Between the robot's last gearbox and whatever tool the customer hangs on it goes one adapter. Heights are upward from the tool face.

Tool side, to ISO 9409-1-160-11-M12: eleven M12 threads and one 12 mm dowel hole, equally spaced on a 160 mm circle, and a 100 mm centring recess.

Gearbox side: the output face is at 30 mm and 136 mm across. It has six M12 threads at radius 38, in three pairs 32° apart. The gearbox's fixed case begins at 37 mm. An oil plug with a 22 mm head sits in the middle of the output and must come out with the adapter in place.

It carries 250 kg and passes up to 1,625 N m. A calibration gauge needs a 6 mm hole in the rim. The plant washes everything daily. 1,000 a year.

Everything here is round, so it is a disc turned from C45, 230 mm across. The holes for gearbox and tool are then drilled, tapped and reamed from the tool face, and the disc is nickel-plated last.

Blackening hardly holds off rust: under daily washing a blackened disc would rust, first in its threads and bores. So the finished disc is plated all over with electroless nickel, 25 µm thick, which grows as evenly in holes as outside. It narrows a bore by 2 × 0.025 = 0.05 mm and a thread's pitch diameter by 4 × 0.025 = 0.1 mm. Both recesses, the dowel hole and the gauge's hole are therefore cut 0.05 mm wider, and the threads are cut with taps 0.1 mm oversize. The model below shows the disc as cut; the sizes in this text are those after plating. A scratch down to the steel would still rust.

On top, a recess of 136 mm, 5 mm deep, centres the disc on the gearbox. Its rim reaches 35 mm and stays 2 mm clear of the fixed case.

The six M12 screws enter from the tool side. Their heads sink in 20 mm counterbores, 1 mm below the floor of the 100 mm recess, so no tool touches them, and 11 mm of steel remains under each. At 68 kN a screw and a friction of 0.15 they hold 6 × 68 × 0.15 × 38 = 2,300 N m, against 1,625.

The tool threads are 21 mm deep and blind. A 32 mm hole through the middle lets the oil plug out. The gauge's reamed hole lies in the rim, 23 mm above the tool face.

The part in OpenSCAD (millimetres):

```openscad
// Turning disc.

$fn = 96;

PLATING = 0.025;  // electroless nickel all over; the disc is drawn as cut, before it
BORE_ROOM = 2 * PLATING;  // on the diameters of fitted bores
THREAD_ROOM = 4 * PLATING;  // on the diameters of threads, which take an oversize tap
PITCH = 1.75;  // M12
CLEARANCE = 13.5;  // M12
TOOLING_D = 6.6;  // three through holes that hold the disc on its fixture
EDGE_BREAK = 0.5;
SYNC_D = 6;  // this reamed hole and one in the fixed housing above line up at one known angle, and take the calibration gauge
SYNC_DEPTH = 7;

// The wrist reducer's output side
CARRIER_D = 136;
OUT_GROUP = [[38, -16], [38, 16]];  // radius, angle

DISC_D = 230;
DISC_T = 30;
DISC_RIM = 5;
DISC_H = DISC_T + DISC_RIM;
TOOL_CIRCLE = 160;  // ISO 9409-1-160-11-M12
TOOL_RECESS = 100;
TOOL_RECESS_DEPTH = 6;
TOOL_PIN = 12;
TOOL_THREAD = 12;
TOOL_THREAD_DEPTH = 21;
DRAIN_D = 32;  // the wrist's drain plug lies in its middle
SCREW_SEAT_Z = 19;
SCREW_HEAD_D = 20;
SCREW_HEAD_ROOM = 14;

eps = 0.01;

function tap_drill(d) = round((d - PITCH + 0.01) * 10) / 10;

module polar(radius, angle) {
    rotate(angle) translate([radius, 0, 0]) children();
}

// A hole from the underside, up to the given depth
module hole(d, depth) {
    translate([0, 0, -eps]) cylinder(d = d, h = depth + eps);
}

module turned_disc() {
    r = DISC_D / 2;
    low = (TOOL_RECESS + BORE_ROOM) / 2;
    high = (CARRIER_D + BORE_ROOM) / 2;
    c = EDGE_BREAK;
    rotate_extrude($fn = 360)
        polygon([
            [DRAIN_D / 2, TOOL_RECESS_DEPTH],
            [low, TOOL_RECESS_DEPTH], [low, c], [low + c, 0],
            [r - c, 0], [r, c],
            [r, DISC_H - c], [r - c, DISC_H],
            [high + c, DISC_H], [high, DISC_H - c], [high, DISC_T],
            [DRAIN_D / 2, DISC_T]
        ]);
}

// A reducer's output screws: three groups, between its crankshafts.
module reducer_screws() {
    for (k = [0:2], g = OUT_GROUP)
        polar(g[0], 60 + 120 * k + g[1]) {
            translate([0, 0, SCREW_SEAT_Z - eps])
                cylinder(d = CLEARANCE, h = DISC_T - SCREW_SEAT_Z + 2 * eps);
            translate([0, 0, SCREW_SEAT_Z - SCREW_HEAD_ROOM])
                cylinder(d = SCREW_HEAD_D, h = SCREW_HEAD_ROOM);
        }
}

module tool_threads() {
    for (k = [1:11])
        polar(TOOL_CIRCLE / 2, 30 * k) {
            hole(TOOL_THREAD + THREAD_ROOM, TOOL_THREAD_DEPTH);
            hole(tap_drill(TOOL_THREAD), TOOL_THREAD_DEPTH + 4 * PITCH);
        }
}

module dowel_hole() {
    polar(TOOL_CIRCLE / 2, 0) hole(TOOL_PIN + BORE_ROOM, 14);
}

module tooling_holes() {
    for (k = [0:2])
        polar((DISC_D - 22) / 2, -15 + 120 * k) hole(TOOLING_D, DISC_H + eps);
}

module sync_hole() {
    translate([DISC_D / 2 - SYNC_DEPTH, 0, DISC_T - 7])
        rotate([0, 90, 0])
            cylinder(d = SYNC_D + BORE_ROOM, h = SYNC_DEPTH + 1);
}

difference() {
    turned_disc();
    reducer_screws();
    tool_threads();
    dowel_hole();
    tooling_holes();
    sync_hole();
}
```
